- Core of a propeller blade that turns clockwise, seen from above. A PA6-GF30 skin is moulded over it, and together they form a solid blade.
- Datum: pivot axis; distances run toward the tip.
- Finished blade, as distance / chord / thickness / pitch: 46 / 40 / 12 mm / 0°; 135 / 94 / 11.5 mm / 20°; 320 / 79 / 9 mm / 13°; 550 / 49 / 4.8 mm / 9°; tip at 680.
- A 12 mm core pin in the skin's mould passes through the pivot.
- The core must stay centred while the skin fills, and no wall of either should be thick enough to leave voids.
- Load: the whole blade pulls 6 kN at the pivot, shared with the skin.
- Hot, wet summers.
- 1,200 a year.

A 12 mm section moulded at once would shrink and leave voids in its middle. This core takes up 35 % of the blade's thickness, so it is 4.2 mm at most and leaves about 3.9 mm on each side of the eye for the skin. It uses the skin's own PA6-GF30, so that the two fuse.

It is injection moulded, with drafted edges where the mould's halves part. At the neck it fills the blade's width except for 2.5 mm at each edge, because the pull is greatest there. Farther out it narrows, and it stops at 550 mm, where the blade is thin enough to mould solid.

The 12 mm eye stands on the mould's core pin, which holds it sideways but lets it slide up and down. Thirty-six pips, 2.5 mm across, set the core's height and end flush with the finished surface. Twelve on each face stand in pairs from 135 to 480 mm. With these alone the eye would lie 135 mm from the nearest pips and the outer end 70 mm, and the melt could push both toward the mould's wall. So each face has six more: four round the eye, 12 mm from the pivot's axis and at 45° to the blade's length, and two at 540 mm, at 10 and 45 % of the chord. The skin's designer is asked to add the twelve matching openings to the skin's model; its mould stays as it is. The bond must be checked on cut samples.

The model, in build123d:

```python
"""Clockwise spar."""

import math
from build123d import *

DRAFT = 1
LUG_R = 20
LUG_T = 12
LUG_LENGTH = 46
PIVOT_D = 12
BLADE_ROWS = [  # from the pivot: x, leading edge, chord, pitch angle, thickness, height, and the share of the lug's square section that is left
    (LUG_LENGTH, LUG_R, 2 * LUG_R, 0, LUG_T, 0, 1), (58, 21, 42, 2, 12, 0.4, 0.92), (80, 24.5, 54, 9, 12, 1.6, 0.55), (105, 29.5, 76, 16, 11.8, 3, 0.18),
    (135, 33, 94, 20, 11.5, 4.5, 0), (175, 34, 95, 18, 11, 6, 0), (240, 33, 88, 15, 10, 7, 0), (320, 31, 79, 13, 9, 6, 0), (400, 28, 69, 11, 7.5, 4, 0),
    (480, 24, 59, 10, 6, 1, 0), (550, 19, 49, 9, 4.8, -3, 0), (610, 10, 39, 8, 3.6, -8, 0), (650, -1, 27, 8, 2.6, -12, 0), (680, -16, 10, 8, 2, -16, 0),
]
BLADE_CHORD = (0, 0.03, 0.1, 0.22, 0.38, 0.58, 0.8, 1)  # shares of the chord that a section is drawn through
SPAR_END, SPAR_SHARE, SPAR_INSET = 550, 0.35, 2.5  # the share is of the blade's thickness
SPAR_REACH = (1 - SPAR_INSET / (2 * LUG_R), 0.94, 0.94, 0.9, 0.7, 0.68, 0.65, 0.62, 0.58, 0.54, *[0.5] * 4)  # along each row's chord; in the neck it fills the whole width
SPAR_POINTS = (0, 0.1, 0.28, 0.52, 0.77, 1)  # shares of the spar's width
# Pips centre the spar in the second mould, and end flush with the skin. Their last row lies between two of the blade's, near the spar's end
PIP_D, PIP_ROWS, PIP_CHORD = 2.5, BLADE_ROWS[4:10] + [(540, 19.7, 50.4, 9.1, 5, -2.4, 0)], (0.1, 0.45)
EYE_PIPS = (12, 4, 45)  # round the pivot's bore: distance from its axis, number and first angle
DOWN = (Align.CENTER, Align.CENTER, Align.MAX)
MIDDLE = [(0, 0)]


def cos(degrees):
    return math.cos(math.radians(degrees))


def tan(degrees):
    return math.tan(math.radians(degrees))


def level(z):
    return Plane.XY.offset(z)


def underside(z):
    """The plane at height z, facing down, with x kept and y reversed."""
    return Plane((0, 0, z), x_dir=(1, 0, 0), z_dir=(0, 0, -1))


def drill(d, depth, spots=MIDDLE, on=Plane.XY):
    """Holes from the plane down into the piece in hand."""
    with Locations(on), Locations(*spots):
        Cylinder(d / 2, depth, align=DOWN, mode=Mode.SUBTRACT)


def prism(face, height, on=Plane.XY, mode=Mode.ADD, taper=0):
    extrude(on * face, amount=height, dir=on.z_dir, mode=mode, taper=taper)


def belt(*wheels):
    """The face inside a belt laid anticlockwise round circles (x, y, r). r = 0 is a corner, a negative r a hollow."""
    runs = []
    for (ax, ay, ar), (bx, by, br) in zip(wheels, wheels[1:] + wheels[:1]):
        heading = math.atan2(by - ay, bx - ax) - math.asin((br - ar) / math.hypot(bx - ax, by - ay))
        out = Vector(math.sin(heading), -math.cos(heading))
        runs.append((Vector(ax, ay) + out * ar, Vector(bx, by) + out * br, Vector(-out.Y, out.X)))
    edges = []
    for (start, end, way), (following, _, _) in zip(runs, runs[1:] + runs[:1]):
        edges.append(Edge.make_line(start, end))
        if (following - end).length > 1e-6:
            edges.append(Edge.make_tangent_arc(end, way, following))
    return Face(Wire(edges))


def camber(row, hand, u):
    """The point of a blade section's middle line at the share u of its chord, and half the thickness there."""
    x, lead, chord, pitch, thick, height, square = row
    y = lead - u * chord * cos(pitch)
    rise = height + y * tan(pitch) + min(pitch, 8) / 50 * chord * u * (1 - u)
    foil = 0.5 + (thick / 2 - 0.5) * 3.5 * math.sqrt(u) * (1 - u) ** 2
    return Vector(x, hand * y, rise), foil + square * (thick / 2 - foil)


def aerofoil(row, hand, chord=BLADE_CHORD, share=1):
    """Both edges are drafted from the middle line."""
    line = [camber(row, hand, u) for u in chord]
    leans = [-hand * tan(DRAFT), *[0] * (len(line) - 2), hand * tan(DRAFT)]
    back, face = ([p + Vector(0, lean, side) * share * half for (p, half), lean in zip(line, leans)] for side in (1, -1))
    steps, (nose, _), (tail, _) = list(range(len(back))), line[0], line[-1]
    return Wire([Edge.make_spline(back, parameters=steps), Edge.make_line(back[-1], tail), Edge.make_line(tail, face[-1]),
                 Edge.make_spline(face[::-1], parameters=steps), Edge.make_line(face[0], nose), Edge.make_line(nose, back[0])])


def blade_lug(thickness, inset=0):
    """With a flat at its end for the gate. It is cut off square where the neck begins."""
    r, end = LUG_R - inset, LUG_LENGTH + 1
    plan = belt((-5, 5, r - 5), (-5, -5, r - 5), (end, -r, 0), (end, r, 0))
    with BuildPart() as lug:
        for side in (Plane.XY, underside(0)):
            prism(plan, thickness / 2, side, taper=DRAFT)
        split(bisect_by=Plane.YZ.offset(LUG_LENGTH), keep=Keep.BOTTOM)
    return lug.part


def blade_form(hand):
    """Spar and skin as one: solid, with its thickness far forward, so that the section's mass centre lies at 36 % of the chord."""
    with BuildPart() as form:
        add([blade_lug(LUG_T), Solid.make_loft([aerofoil(row, hand) for row in BLADE_ROWS])])
        drill(PIVOT_D, LUG_T, on=level(LUG_T / 2))
    return form.part


def spar_form(hand):
    """With its pips overlong."""
    spans = [(SPAR_INSET / row[2], reach) for row, reach in zip(BLADE_ROWS, SPAR_REACH)]
    sections = [aerofoil(row, hand, [front + u * (back - front) for u in SPAR_POINTS], SPAR_SHARE) for row, (front, back) in zip(BLADE_ROWS, spans)]
    with BuildPart() as form:
        add([blade_lug(SPAR_SHARE * LUG_T, SPAR_INSET), Solid.make_loft(sections)])
        split(bisect_by=Plane.YZ.offset(SPAR_END), keep=Keep.BOTTOM)
        with Locations(*(camber(row, hand, u)[0] for row in PIP_ROWS for u in PIP_CHORD)):
            Cylinder(PIP_D / 2, 2 * LUG_T)
        with PolarLocations(*EYE_PIPS):
            Cylinder(PIP_D / 2, 2 * LUG_T)
    return form.part


hand = -1

with BuildPart() as piece:
    add(spar_form(hand))
    add(blade_form(hand), mode=Mode.INTERSECT)

result = piece.part
```
